- One of two frames that lean together and carry a swinging camera mast above a rover.
- Datum: the foot, on the centre line; heights run along the frame, which leans 17.5 degrees.
- Chassis plates and top gussets lie flat on both sides, 84 mm apart. M3 screws come in from the sides at 6.3, 22.0, 356.5 and 400.5 mm.
- A cross bar is screwed to the inner face at 188.7 mm, by M3 screws 20 mm each side of the centre.
- From 370 mm upward the mast's gimbal, 63 mm wide, stands through the frame and rocks.
- The mast swings close inside, so nothing may project there.
- Sideways load: up to 46 N between gussets and cross bar, when the rover is carried by its mast.
- It shows in the pictures. 120 a year.

The side screws settle the thickness. They need threads in the frame's edge, and 6.35 mm plate leaves 1.7 mm on each side of an M3. The outline is then one laser cut in 6061.

Two rails, 9 mm wide, leave an opening of 66 mm, so the gimbal passes with 1.5 mm a side. The threads run right through them. The top is open above the last rung for the same reason.

Four rungs join the rails. The one at 188.7 mm is 12 mm wide and has clearance holes for the cross bar's screws. The one at 346 is 10 mm, just below the gimbal. Two of 6 mm, at 94 and 279, shorten the free lengths of rail.

Sideways, each rail takes 23 N over half a panel of 45 mm: 1,035/(6.35 x 9²/6) = 12 MPa. The 6 mm rung at 279 is stressed most, as it takes the moments of the rails above and below it: 23 x (45 + 34)/(6.35 x 6²/6) = 48 MPa, where 6061-T6 yields at about 276. The frame is far from yielding, so the rest can stay open and light. The frame is 412 mm long and flat on both faces.

The model, in OpenSCAD:

```openscad
// Ladder. Its y runs up from the foot, and z = 0 is its middle plane.
//
// The heights of foot, top, rungs and side screws below are vertical, from the
// floor; up_ladder turns them into lengths along the frame from its foot.

$fn = 96;

LADDER_T = 6.35;
CLEAR_3 = 3.4;
INNER = 42;  // half the room between the side plates
LEAN = 17.5;
LADDER_FOOT = 110;
LADDER_TOP = 503;
RAIL_W = 9;
RUNGS = [[200, 6], [290, 12], [376, 6], [440, 10]];  // height, width
FOOT_SCREWS = [116, 131];
GUSSET_SCREWS = [450, 492];
BRACE_SCREW_X = 20;
INNER_R = 3;
OUTER_R = 1;
eps = 0.01;

function up_ladder(z) = (z - LADDER_FOOT) / cos(LEAN);

inner = INNER - RAIL_W;
top = up_ladder(LADDER_TOP);

module rail() {
    hull() {
        for (y = [INNER_R, top - INNER_R])
            translate([inner + INNER_R, y]) circle(INNER_R);
        for (y = [OUTER_R, top - OUTER_R])
            translate([INNER - OUTER_R, y]) circle(OUTER_R);
    }
}

module plan() {
    // round the corners between rungs and rails
    offset(r = -INNER_R) offset(delta = INNER_R) {
        rail();
        mirror([1, 0]) rail();
        // the rungs end in the middle of the rails
        for (rung = RUNGS)
            translate([0, up_ladder(rung[0])])
                square([2 * INNER - RAIL_W, rung[1]], center = true);
    }
}

difference() {
    linear_extrude(height = LADDER_T, center = true) plan();

    for (side = [-1, 1]) {
        translate([side * BRACE_SCREW_X, up_ladder(RUNGS[1][0]), 0])
            cylinder(d = CLEAR_3, h = LADDER_T + 2 * eps, center = true);
        for (z = concat(FOOT_SCREWS, GUSSET_SCREWS))
            translate([side * (INNER + eps), up_ladder(z), 0])
                rotate([0, -side * 90, 0])
                    cylinder(d = 3, h = RAIL_W + 2 * eps);
    }
}
```
